- Lid for a hand hatch low on the end of an outdoor firefighting robot. It comes off for fuses, chains and gears.
- The hatch opening is 290 x 130 mm in a flat frame of 334 x 174 mm with 20 mm corner radii.
- Frame screws are M5. From the opening's centre they sit at (±150, ±76), (±52, ±76) and (±156, 0) mm.
- A foam gasket covers the frame. Spacers 10 mm across and 2 mm thick round each screw set its squeeze.
- Must keep out water at 1 m depth, about 10 kPa.
- Exposed to spray, mud and stones, and handled with gloves or bare hands.
- Yearly need: 120.

Water pressure and an even squeeze on the gasket decide this cover. A flat plate is enough. Across the 152 mm between the long screw rows, 10 kPa gives roughly 0.6 × 0.01 × 152²/4² = 9 MPa in 4 mm sheet. That leaves plenty for knocks and keeps the edge stiff between screws, which are at most 104 mm apart.

The outline repeats the frame, 334 x 174 mm with 20 mm corners, so no edge stands proud to catch on rubble. The ten holes are 6 mm for M5. That takes up small errors in a welded frame while the heads still bear fully on metal.

I use 5052-H32 for its resistance to weather. The laser cuts outline and holes in one pass, with no bends or tooling. The cut edges are broken, because people hold this part while reaching into the hull, and the cover is then powder coated.

The model, in build123d:

```python
"""Service cover."""

from build123d import *

def both_ends(half):
    """A row of points and its mirror image in x, as one row."""
    return [*half, *[(-x, z) for x, z in reversed(half) if x]]


SERVICE, SERVICE_RIM, SERVICE_COVER_T = (290, 130), 22, 4  # a hatch under the nose and one under the tail, for fuses, chains and gears
SERVICE_SCREWS = both_ends([(150, -76), (52, -76), (156, 0), (150, 76), (52, 76)])
thick = SERVICE_COVER_T
hole = 6
opening = None

with BuildPart() as plate:
    with BuildSketch():
        RectangleRounded(SERVICE[0] + 2 * SERVICE_RIM, SERVICE[1] + 2 * SERVICE_RIM, 20)
        if opening:
            RectangleRounded(*opening, 12, mode=Mode.SUBTRACT)
    extrude(amount=thick)
    with Locations(*SERVICE_SCREWS):
        Hole(hole / 2)

result = plate.part
```
